This is the first piece of a flexible chain on the back of a therapy glove. It carries the air inlet and one end of a bellows, and bends with the hand. Datum: middle of the inlet seat, x toward the fingertip, z = 0 lying 0.9 mm above the cloth.

- Inlet fitting, on an axis at z = 13: 10.9 mm band at x = 0, 13 mm collar stopping at x = -4, 10.6 mm barb starting at x = 5.
- Bellows neck: 10.6 mm outside once fitted, from x = 0.9; the first fold starts at x = 4.45. This piece must squeeze the neck to seal it.
- Next arch: rear face at x = 19. Its slot, open below, spans x = 21 to 23.1, is 13.2 mm wide and is rounded 6.6 mm about z = 13. A passage under its rear wall reaches up to z = 1.0. A 10.9 mm coupler pins the joint at x = 23, z = 13.
- Thrust 17.5 N at z = 13; bend from 7° back to 20° curled.
- Width up to 22 mm, height up to 30 mm above the cloth.
- 100,000 a year, bonded to cloth.

The piece must bend in one place and grip a fitting in another, so I mould it in one shot of TPU, 85 Shore A.

The strip between the arches is 19 mm wide and 1.8 mm thick. At about 25 MPa, 20° takes 25 × 9.2 × 0.35 / 15 = 5.4 N mm, against 17.5 × 13 = 228 N mm from the thrust. A foot of 2 mm radius blends it in at each end.

The arch is 8 mm long, up to the collar's stop. Its 10.3 mm bore is 0.3 mm tight on the neck and 0.6 mm on the band, with a lead-in at both faces. A pocket from below leaves 2.15 mm under the bore and cores out the thickest lump, which would sink. The faces have 1° of draft to each side of the parting along the crown.

At the far end a 13 mm tongue passes under the next arch and rises as a 2 mm plate, bored 10.3 mm for the coupler. The tongue carries 17.5 / (13 × 1.8) = 0.75 MPa.

The model, in CadQuery:

```python
"""Root link. About its arch. The straight link is the first of a strip: its arch has a rounded back, and no slot."""

import math
import cadquery as cq

ARCH_L, ARCH_W, GAP = 8, 19, 15
PITCH = ARCH_L + GAP
STRIP_T = 1.8
AXIS = 13  # bellows axis above the middle of the strip
GROOVE_R, GROOVE_DEEP, GROOVE_PITCH = 0.9, 0.5, 2.2
SIDE_GROOVES, CROWN_GROOVES = 5, 5
FOOT_L, FOOT_H, FOOT_R = 1.8, 1.1, 2  # the blend of the strip into an arch
ARCH_EDGE, ROOT_EDGE = 0.8, 2.5  # radii on the faces of an arch, and on the back of the root arch
END_DROP = 1.5  # the arches at root and tip are so much lower than the others
EYE_T, EYE_W = 2, 13
POCKET_L = 5
POCKET_W = 10
POCKET_TOP = 5.7
SEAT_D, SEAT_LEAD_IN = 10.3, 0.5  # the bore of an arch
DRAFT = 1
FOLD_GAP = 0.3
SLOPE = math.tan(math.radians(DRAFT))


def arch_outline(width, centre=AXIS, x=0):
    return (
        cq.Workplane("YZ", origin=(x, 0, 0))
        .moveTo(-width / 2, -STRIP_T / 2)
        .lineTo(width / 2, -STRIP_T / 2)
        .lineTo(width / 2, centre)
        .threePointArc((0, centre + width / 2), (-width / 2, centre))
        .close()
    )


def seat():
    """The bore of an arch, with a lead-in at each open face."""
    start, end = -ARCH_L / 2 - FOLD_GAP, ARCH_L / 2 + FOLD_GAP
    throat, mouth = ARCH_L / 2 - 2 * SEAT_LEAD_IN, SEAT_D / 2 + SEAT_LEAD_IN
    return (
        cq.Workplane("XY", origin=(0, 0, AXIS))
        .polyline([
            (start, 0), (start, mouth), (-ARCH_L / 2 - FOLD_GAP / 2, mouth),
            (-throat, SEAT_D / 2), (throat, SEAT_D / 2), (end, mouth), (end, 0),
        ])
        .close()
        .revolve(360, (0, 0, 0), (1, 0, 0))
    )


def eye():
    """The end of a link, about the arch that it stands in: a tongue under that arch's rear wall, and a plate."""
    plate = arch_outline(EYE_W, x=PITCH).moveTo(0, AXIS).circle(SEAT_D / 2).extrude(-EYE_T)
    tongue = cq.Workplane("XY", origin=(PITCH - ARCH_L / 2, 0, 0)).box(
        ARCH_L / 2, EYE_W, STRIP_T, centered=(False, True, True)
    )
    return plate.union(tongue)


def pocket(low=-STRIP_T):
    spread = 2 * (POCKET_TOP - low) * SLOPE
    return (
        cq.Workplane("XY", origin=(0, 0, low))
        .rect(POCKET_L + spread, POCKET_W + spread)
        .workplane(offset=POCKET_TOP - low)
        .rect(POCKET_L, POCKET_W)
        .loft()
    )


def arch():
    """A ribbed arch; its faces are drafted from the parting along its crown."""
    out, step = ARCH_W / 2 + GROOVE_R - GROOVE_DEEP, GROOVE_PITCH / (ARCH_W / 2)
    spots = [(out, AXIS - k * GROOVE_PITCH) for k in range(SIDE_GROOVES)]
    spots += [(out * math.cos(k * step), AXIS + out * math.sin(k * step)) for k in range(1, CROWN_GROOVES + 1)]
    drafted = (
        cq.Workplane("XY")
        .polyline([
            (side * (ARCH_L / 2 - abs(y) * SLOPE), side * y)
            for side in (1, -1) for y in (-ARCH_W, 0, ARCH_W)
        ])
        .close()
        .extrude(2 * AXIS, both=True)
    )
    block = arch_outline(ARCH_W, AXIS - END_DROP).extrude(ARCH_L, both=True).intersect(drafted)
    for side, radius in ((-1, ROOT_EDGE), (1, ARCH_EDGE)):
        block = block.edges().filter(
            lambda e: side * e.Center().x > ARCH_L / 3 and e.Center().z > 0 and abs(e.Center().y) > 1
        ).fillet(radius)
    grooves = (
        cq.Workplane("YZ")
        .pushPoints([(side * y, z - END_DROP) for y, z in spots for side in (-1, 1)])
        .circle(GROOVE_R)
        .extrude(ARCH_L, both=True)
    )
    return block.cut(grooves)


def flexure():
    """The strip from inside one arch to the face of the next, with a foot at each."""
    face, top = ARCH_L / 2, STRIP_T / 2
    return (
        cq.Workplane("XZ")
        .moveTo(face - FOOT_L, -top)
        .lineTo(face - FOOT_L, top + FOOT_H)
        .lineTo(face, top + FOOT_H)
        .radiusArc((face + FOOT_L, top), -FOOT_R)
        .lineTo(PITCH - face - FOOT_L, top)
        .radiusArc((PITCH - face, top + FOOT_H), -FOOT_R)
        .lineTo(PITCH - face, -top)
        .close()
        .extrude(ARCH_W / 2, both=True)
    )


link = arch().union(flexure()).union(eye()).cut(pocket()).cut(seat())

result = link
```
